- Turns a servo's output into push and pull on a linkage
- Datum: the end face of the output spline, on its axis
- Spline: 25 teeth, module 0.22, 30°, profile shift 0.4, teeth thinned by 0.02 mm, 5.9 mm over the tips, 5.13 at the roots. Full depth down to 3.3 below the end; the tips taper to 5.3 mm over the last 0.8.
- Held by an M3 screw in the spline's end, with a spring washer 7 mm across
- The servo's cover lies 4.0 below the end face
- Linkage pins of 2 mm at 12, 16 and 20 mm from the axis
- Load: 2.35 N·m at stall, which is 118 N at the outermost pin; 4 kg there for long periods
- No play on the spline; fitted and removed by hand tools
- Outdoors: dust and spray
- 30,000 a year

A moulded part gets its fine internal spline from the core, with no cutting, so I choose PA6-GF30 and a mould parted at the arm's underside. The socket is 3.4 mm deep and 0.03 mm tight on the flanks, which takes out the play. It clears the spline's tips and roots, and a cone at its mouth starts it. The hub ends 0.6 mm above the cover.

The blade is 3.2 mm thick and narrows from a 9 mm hub to a 5 mm tip, following the bending moment. Beside the hub, 118 N × 15.5 mm over a section modulus of 35 mm³ gives about 52 MPa, roughly half of what the damp material bears. At the 12 mm hole it is about 42 MPa. The linkage holes are 2.1 mm: at 2.0 mm, the size of the pins, they would leave the pins no play to turn in. Above the socket, 1.6 mm of material with a 3.2 mm hole takes the screw's clamping and bears on the spline's end.

The model, in CadQuery:

```python
"""Arm. z = 0 is the face that bears on the end of the spline."""

import math
import cadquery as cq

PLAY = 0.1  # a side, between the socket and the spline's roots; half of it at the tips
LEAD_IN = 0.3
EDGE = 0.1
SPLINE = (0.22, 25, 0.4, 0.02)
SPLINE_D = 5.9
SPLINE_ANGLE = 30
ARM_HUB_D, ARM_TIP_D, ARM_T, ARM_WEB = 9, 5, 3.2, 1.6
ARM_HOLES = (12, 16, 20)
ARM_HOLE_D = 2.1  # 0.1 over the linkage pins, which turn in the holes
ARM_SCREW_HOLE = 3.2
ARM_SOCKET = 3.4
ARM_FIT = 0.03


def level(z):
    return cq.Workplane("XY", origin=(0, 0, z))


def polar(radius, degrees):
    return radius * math.cos(math.radians(degrees)), radius * math.sin(math.radians(degrees))


def root_d(gear):
    module, teeth, shift, _ = gear
    return module * (teeth - 2.5 + 2 * shift)


def flank(gear, inner_d, outer_d, angle):
    """An involute flank as (radius, degrees from the tooth's middle), from the root outward."""
    module, teeth, shift, thinning = gear
    alpha = math.radians(angle)
    base = module * teeth / 2 * math.cos(alpha)
    half = (math.pi / 2 + 2 * shift * math.tan(alpha) - thinning / module) / teeth + math.tan(alpha) - alpha
    radii = [(inner_d + (outer_d - inner_d) * k / 5) / 2 for k in range(6)]
    rolls = [math.sqrt(max((r / base) ** 2 - 1, 0)) for r in radii]
    return [(r, math.degrees(half - t + math.atan(t))) for r, t in zip(radii, rolls)]


def toothed(gear, inner_d, outer_d, angle):
    """The outline of a spur gear or spline, with a tooth on +x."""
    side = flank(gear, inner_d, outer_d, angle)
    (root, root_half), (tip, tip_half), pitch = side[0], side[-1], 360 / gear[1]
    outline = cq.Workplane("XY").moveTo(*polar(root, -root_half))
    for middle in (k * pitch for k in range(gear[1])):
        outline = (
            outline.spline([polar(r, middle - a) for r, a in side[1:]], includeCurrent=True)
            .threePointArc(polar(tip, middle), polar(tip, middle + tip_half))
            .spline([polar(r, middle + a) for r, a in reversed(side[:-1])], includeCurrent=True)
            .threePointArc(polar(root, middle + pitch / 2), polar(root, middle + pitch - root_half))
        )
    return outline.close()


lean = math.degrees(math.acos((ARM_HUB_D - ARM_TIP_D) / 2 / ARM_HOLES[-1]))
(hx, hy), (tx, ty) = polar(ARM_HUB_D / 2, lean), polar(ARM_TIP_D / 2, lean)
reach = ARM_HOLES[-1]

arm = (
    level(ARM_WEB - ARM_T)
    .moveTo(hx, hy)
    .threePointArc((-ARM_HUB_D / 2, 0), (hx, -hy))
    .lineTo(reach + tx, -ty)
    .threePointArc((reach + ARM_TIP_D / 2, 0), (reach + tx, ty))
    .close()
    .extrude(ARM_T)
    .faces(">Z")
    .edges()
    .chamfer(LEAD_IN)
)
hub = level(-ARM_SOCKET).circle(ARM_HUB_D / 2).extrude(ARM_SOCKET + ARM_WEB - ARM_T)
socket = toothed(
    (*SPLINE[:3], SPLINE[3] + ARM_FIT), root_d(SPLINE) + 2 * PLAY, SPLINE_D + PLAY, SPLINE_ANGLE
).extrude(-ARM_SOCKET)
lead_in = cq.Solid.makeCone(
    SPLINE_D / 2 + EDGE, SPLINE_D / 2 - LEAD_IN - EDGE, LEAD_IN, pnt=cq.Vector(0, 0, -ARM_SOCKET)
)
holes = (
    cq.Workplane("XY")
    .circle(ARM_SCREW_HOLE / 2)
    .pushPoints([(x, 0) for x in ARM_HOLES])
    .circle(ARM_HOLE_D / 2)
    .extrude(ARM_T, both=True)
)

result = arm.union(hub).cut(socket).cut(cq.Workplane(obj=lead_in)).cut(holes)
```
